Each end of a magnet rotor needs a ring that closes the row of magnets and offers metal to remove when the rotor is balanced. It fits on a steel seat 76.06 mm across and 5 mm long, against a shoulder of 88 mm. The magnets, 96.9 mm over their outside, begin 1.2 to 1.3 mm from it, and a wound band must run smoothly from them onto the ring. The rotor turns at up to 3,000 r/min and may reach 120 °C. With two to a motor, 8,000 are used a year.

The ring lies little more than 1 mm from the magnets' ends, where ordinary steel would draw flux across from pole to pole. Stainless 303 is practically non-magnetic and cuts well, both on the lathe and at balancing.

It is 96.9 mm outside, level with the magnets, so the band has no step to climb. At 5 mm thick it fills the seat and weighs about 110 g, which leaves metal to drill.

The 76 mm bore gives 0.06 mm of press. Stainless outgrows the steel seat by about 0.04 mm up to 120 °C, so 0.02 mm still holds. Edges have 0.5 mm chamfers to start the press.

CAD program (CadQuery, mm):

```python
"""Balance ring."""

import cadquery as cq

LEAD_IN = 0.5
SLEEVE_D, RING_SEAT_D, BALANCE_T = 88, 76, 5
MAGNET_T = 4.4
GLUE = 0.05
MAGNET_D = SLEEVE_D + 2 * (GLUE + MAGNET_T)

result = (
    cq.Workplane("XY")
    .circle(MAGNET_D / 2)
    .circle(RING_SEAT_D / 2)
    .extrude(BALANCE_T)
    .faces("<Z or >Z")
    .edges()
    .chamfer(LEAD_IN)
)
```
